For rope and webbing, a pocket tool has a serrated blade that folds into a 2.56 mm bay, between two 0.38 mm washers on a 4.97 mm barrel, and locks open at 180 degrees. With the blade open, x from the barrel's axis to the tip and y to its back, a 2.5 mm stop pin stands at (-6.45, 4) and a lock leaf springs in sideways, toward +z, its end at x = -3.8 from y = -7.3 to -3.3; with the blade shut, the pin is at (6.45, -4) and the leaf's bump, 0.95 mm across its top with 45 degree sides, sinks 0.35 mm in at (5.6, 4.95). The bay ends at x = 81 and y = -6, where the edge must touch nothing, a nail reaches in from the back, the blade gets wet, and 50,000 a year are made.

Rope slips off a plain edge, so 13 scallops, 4 mm apart and 0.8 mm deep, leave narrow points that catch the fibres. They and a 15 degree bevel are ground from one side only, so the other face stays flat and one set-up does the edge. A 0.03 mm land is left for honing.

The washers leave 1.8 mm, so the blade is blanked from 1.9 mm strip of 420, hardened to 54 HRC and ground to thickness. It reaches x = 76, 5 mm short of the bay's end.

Shut, a flat at y = -2.75 rests on the pin, and the edge at y = -4.2 hangs 1.8 mm clear of the bay's floor. Open, a horn meets the pin and the lock leaf wedges on a 7.5 degree ground ramp, which takes up play. The bump sinks into a 1.85 mm hole. A tab near the blunt tip and a slot in the side both take a nail.

The part in OpenSCAD (millimetres):

```openscad
// Serrated knife.

$fn = 96;

EPS = 0.01;
ARC_STEPS = 12;

TOOL_T = 1.8;
SPAN = 86;
LOCK_BORE = 5;
LOCK_X = SPAN - 3.8;
LOCK_Y = -3.3;
// the leaf wedges 0.5 into the tang, 1.1 with the pivot's play taken up, and would be slack at 2.1
LOCK_PLAY = 0.05;
LOCK_RAMP = 7.5;
BUMP_AT = [LOCK_X - 1.8, LOCK_Y - 1.65];
BUMP_D = 0.95;
BUMP_SUNK = 0.35;
DETENT_D = 1.85;
PIN_D = 2.5;
PIN = [6.45, 4];
SPINE = 7.2;
TANG_R = 4.9;
LOBE_R = 6.2;
KICK_Y = PIN_D / 2 - PIN.y;
LAND = 0.03;
LOCK_FACE = LOCK_X - SPAN + LOCK_PLAY - TOOL_T * tan(LOCK_RAMP);
KICK = [[5.4, KICK_Y, 0.5], [8.8, KICK_Y, 0.5]];  // lies on the stop pin when closed
NAIL_AT = [33.1, -3.5];
NAIL_SLOT = [15.6, 2.3];
PLUNGE = 13.3;
EDGE_Y = -4.2;
SERRATED_L = 76;
CHISEL = 15;
SCALLOP_X = 18;
SCALLOP_PITCH = 4;
SCALLOPS = 13;
SCALLOP_R = 2.4;
SCALLOP_DEPTH = 0.8;
SCALLOP_ANGLE = 30;

function polar(r, angle, about = [0, 0]) = about + r * [cos(angle), sin(angle)];

function unit(v) = v / norm(v);

// The arc of radius r that rounds corner p between its neighbours a and b.
function fillet(a, p, b, r) =
    let (
        u = unit(a - p),
        v = unit(b - p),
        half = acos(u * v) / 2,
        centre = p + unit(u + v) * r / sin(half),
        start = p + u * r / tan(half) - centre,
        from = atan2(start.y, start.x),
        sweep = sign(cross(-u, v)) * (180 - 2 * half)
    )
    [for (i = [0 : ARC_STEPS]) polar(r, from + sweep * i / ARC_STEPS, centre)];

// An outline ready to extrude: its corners are [x, y] or [x, y, radius].
module profile(corners) {
    n = len(corners);
    points = [for (c = corners) [c.x, c.y]];
    polygon([
        for (i = [0 : n - 1])
            each len(corners[i]) == 3
                ? fillet(points[(i + n - 1) % n], points[i], points[(i + 1) % n], corners[i][2])
                : [points[i]]
    ]);
}

// The metal ground off along a straight edge: the face rises to the left of it from z.
module bevel(edge, z, angle, reach = 9) {
    along = edge[1] - edge[0];
    rise = tan(angle);
    translate([edge[0].x, edge[0].y, z])
        rotate([0, 0, atan2(along.y, along.x)])
            rotate([90, 0, 90])
                linear_extrude(norm(along))
                    polygon([[-1, -rise], [reach, reach * rise], [-1, reach * rise]]);
}

BUMP_ON_TANG = [SPAN - BUMP_AT.x, -BUMP_AT.y];
DETENT_AT = polar((DETENT_D - BUMP_D) / 2 - BUMP_SUNK, 90 + atan2(BUMP_ON_TANG.y, BUMP_ON_TANG.x), BUMP_ON_TANG);  // off the bump, so that one flank pulls

// A blade on a tang with a horn for the stop pin, and a lobe and a detent hole for the lock leaf.
module long_tool(corners) {
    touch = polar(PIN_D / 2, 15, [-PIN.x, PIN.y]);
    face = LOCK_FACE - 0.05;
    linear_extrude(TOOL_T)
        difference() {
            union() {
                // lobe
                intersection() {
                    polygon([[face, -LOBE_R - 1], [4.7, -LOBE_R - 1], [4.7, 0], [face, 0]]);
                    circle(LOBE_R);
                }
                // tang
                circle(TANG_R);
                // blade
                profile([
                    [4.7, -4],
                    each KICK,
                    each corners,
                    [-2.8, SPINE - 0.3, 6],
                    [each polar(0.45, 105, touch), 0.3],
                    polar(3, -75, touch),
                    [0, 0]
                ]);
            }
            circle(d = LOCK_BORE);
            translate(DETENT_AT) circle(d = DETENT_D);
        }
}

module serrated_blank() {
    difference() {
        long_tool([
            [10, EDGE_Y, 0.5],
            [SERRATED_L, EDGE_Y, 0.3],
            [SERRATED_L - 0.5, 2, 8],
            [73.3, 6, 2],
            [73.3, 8.3, 0.5],
            [62.7, 8.3, 0.5],
            [62.5, SPINE, 0.5],
            [8, SPINE, 50]
        ]);
        translate([NAIL_AT.x, SPINE + NAIL_AT.y, -EPS])
            linear_extrude(TOOL_T + 2 * EPS)
                hull()
                    for (side = [-1, 1])
                        translate([side * (NAIL_SLOT[0] - NAIL_SLOT[1]) / 2, 0])
                            circle(d = NAIL_SLOT[1]);
    }
}

// The metal ground off the lobe
module lock_ramp() {
    bevel([[LOCK_FACE, LOCK_Y + 0.5], [LOCK_FACE, -LOBE_R]], TOOL_T, LOCK_RAMP - 90, 1);
}

SCALLOP_AT = [for (i = [0 : SCALLOPS - 1]) [SCALLOP_X + i * SCALLOP_PITCH, EDGE_Y + SCALLOP_DEPTH - SCALLOP_R]];

module scallop() {
    rotate_extrude()
        polygon([
            [0, -1],
            [SCALLOP_R, -1],
            [SCALLOP_R, LAND],
            polar(3, SCALLOP_ANGLE, [SCALLOP_R, LAND]),
            [0, 2]
        ]);
}

module knife() {
    difference() {
        serrated_blank();
        bevel([[PLUNGE, EDGE_Y], [SERRATED_L + 1, EDGE_Y]], LAND, CHISEL);
        lock_ramp();
        for (at = SCALLOP_AT)
            translate(at) scallop();
    }
}

knife();
```
